This plate joins the front and rear capacitors of a 650 V bank at half voltage. It lies in the busbar's lower layer, between bonded films.

Datum: x from the centreline, y rearward, mm. Capacitor axes: x ±44.5, ±133.5; y 81 at the rear, −81 front inner, −95 front outer. Bushes of 14 mm stand 15.85 left and right of each axis.
- Yours, with 12 mm seats: front left, rear right.
- Front right bushes are plus. Rear left ones belong to the minus plate, which comes in from behind.
- Creepage to either: 6.3 mm.
- Plus stud heads lie just above (8, −20) and (8, 33).
- 3 mm vent slots run 23.5 rearward from each axis.
- M8 lug from below: (124, −7).
- Film edges: x ±186, y −118; windows 60 × 44 at (±124, −13); 18 mm holes at (±60, −26).

Loads: 35 A a bush; 100 N across the lug; 7.8 N m at a bush, about x. Yearly: 2,000.

Eight contacts in two rows share a layer with the minus plate, so the front is a broad sheet and the rear is four fingers, 33 mm wide or more, with 12 mm to the minus copper. At 35 A current hardly matters; stiffness sets the 2.5 mm of quarter-hard copper. It is turret-punched with 5 mm corners.

Round each plus bush the copper stands back 7 mm from the bush's side. At the outer two this cut-out runs to the front edge. A further slot, 27 mm wide, clears both stud heads by 13.5 mm from their axes.

The lug gets a tab 20 wide and 34 long, reaching forward into the right window. Under 100 N it sees 100 × 24 / 20.8 = 115 MPa. Elsewhere copper keeps 8 mm from the windows and 10 from the outer film edges.

One load is not met. 7.8 N m on a 33 mm finger is 227 MPa against a yield of 200, so the capacitors must be held at the top.

The model, in build123d:

```python
"""Midpoint plate."""

from build123d import *

PLUG_Y = 22
POST_PITCH = 31.7
POST_X = POST_PITCH / 2  # plus lies toward +x
CAN_PITCH, ROW_Y, OUTER_SHIFT = 89, 81, 14
COLUMNS = [(i - 1.5) * CAN_PITCH for i in range(4)]
FRONT_CANS = [(x, -ROW_Y - (OUTER_SHIFT if abs(x) > CAN_PITCH else 0)) for x in COLUMNS]
REAR_CANS = [(x, ROW_Y) for x in COLUMNS]
BUS_W = 372
BUS_FRONT = -118
BORDER = 10
COPPER_T = 2.5
EDGE_X = BUS_W / 2 - BORDER
COPPER_FRONT = BUS_FRONT + BORDER
COPPER_R = 5
WINDOW_X, WINDOW_Y, WINDOW_H, WINDOW_BORDER = 124, -13, 44, 8
WINDOW_W = 60
WINDOWS = [(-WINDOW_X, WINDOW_Y), (WINDOW_X, WINDOW_Y)]
HALF_BARRIER = 7
GAP = 12
AIR_END, AIR_RELIEF_W = PLUG_Y + HALF_BARRIER, 21
LUG_D = 8.4
MID_TAB_W, MID_TAB = 20, (WINDOW_X, -7)  # in the right window, for the drive's balancing resistors
STUD_X = 8
STUD_D = 6
STUDS = [(STUD_X, -20), (STUD_X, 33)]
FINGER_W, FINGER_REACH = 32, 25
FINGER_Y, SPINE_Y = ROW_Y - FINGER_REACH, ROW_Y + FINGER_REACH + GAP
FINGERS = [(x - GAP / 2 - FINGER_W, x - GAP / 2) for x in COLUMNS]
PINCH_D = 30
FIXINGS = [(side * x, y) for x, y in [(60, -26), (130, 145)] for side in (-1, 1)]
BUSH_D = 14
SEAT_D = 12
INTERFERENCE = 0.1
HALF_REACH = BUSH_D / 2 + HALF_BARRIER
BACK = (Align.CENTER, Align.MIN)
RUN_OUT = 2 * COPPER_R


def around(at, width, length):
    return at[0] - width / 2, at[1] - length / 2, at[0] + width / 2, at[1] + length / 2


def front_reliefs(side):
    """Round the other pole's bush, on that side of each front can; the outer two open to the edge."""
    left, right = sorted([side * (POST_X + HALF_REACH), -side * GAP / 2])
    return [(x + left, y - HALF_REACH - (RUN_OUT if y < -ROW_Y else 0), x + right, y + HALF_REACH) for x, y in FRONT_CANS]


def air_reliefs(side, cans):
    left, right = sorted([side * (AIR_RELIEF_W - GAP / 2), -side * GAP / 2])
    return [(x + left, y, x + right, y + AIR_END) for x, y in cans]


def window(at):
    return around(at, WINDOW_W + 2 * WINDOW_BORDER, WINDOW_H + 2 * WINDOW_BORDER)


def midpoint_cutouts():
    left, front, right, rear = window(WINDOWS[1])
    tab_left, tab_end, tab_right, _ = around(MID_TAB, MID_TAB_W, MID_TAB_W)
    round_tab = [(left, front, tab_left, rear), (tab_right, front, right, rear), (tab_left - RUN_OUT, front, tab_right + RUN_OUT, tab_end)]
    round_fingers = [(a - GAP, FINGER_Y - GAP, b + GAP, SPINE_Y) for a, b in FINGERS]
    room = STUD_X - round_fingers[2][0]  # no other pole lies under the studs' heads
    stud_relief = (STUD_X - room, STUDS[0][1] - room, STUD_X + room, FINGER_Y)
    return [window(WINDOWS[0]), *round_tab, *front_reliefs(1), *air_reliefs(1, FRONT_CANS), *round_fingers, stud_relief]


def terminals(cans, side):
    return [(x + side * POST_X, y) for x, y in cans]


MID = {"span": (COPPER_FRONT, SPINE_Y - GAP), "cutouts": midpoint_cutouts(), "holes": FIXINGS[:2],
       "contacts": terminals(FRONT_CANS, -1) + terminals(REAR_CANS, 1), "studs": [], "lugs": [MID_TAB]}


def copper_outline(pole):
    front, rear = pole["span"]
    with BuildSketch() as outline:
        with Locations((0, front)):
            Rectangle(2 * EDGE_X, rear - front, align=BACK)
        for left, front, right, rear in pole["cutouts"]:
            with Locations((left, front)):
                Rectangle(right - left, rear - front, align=Align.MIN, mode=Mode.SUBTRACT)
        fillet(outline.vertices(), COPPER_R)
        with Locations(pole["holes"]):
            Circle(PINCH_D / 2, mode=Mode.SUBTRACT)
    return outline.sketch


pole = MID

with BuildPart() as part:
    extrude(copper_outline(pole), COPPER_T)
    for places, diameter in [("contacts", SEAT_D - INTERFERENCE), ("studs", STUD_D), ("lugs", LUG_D)]:
        for at in pole[places]:
            with Locations(at):
                Hole(diameter / 2)

result = part.part
```
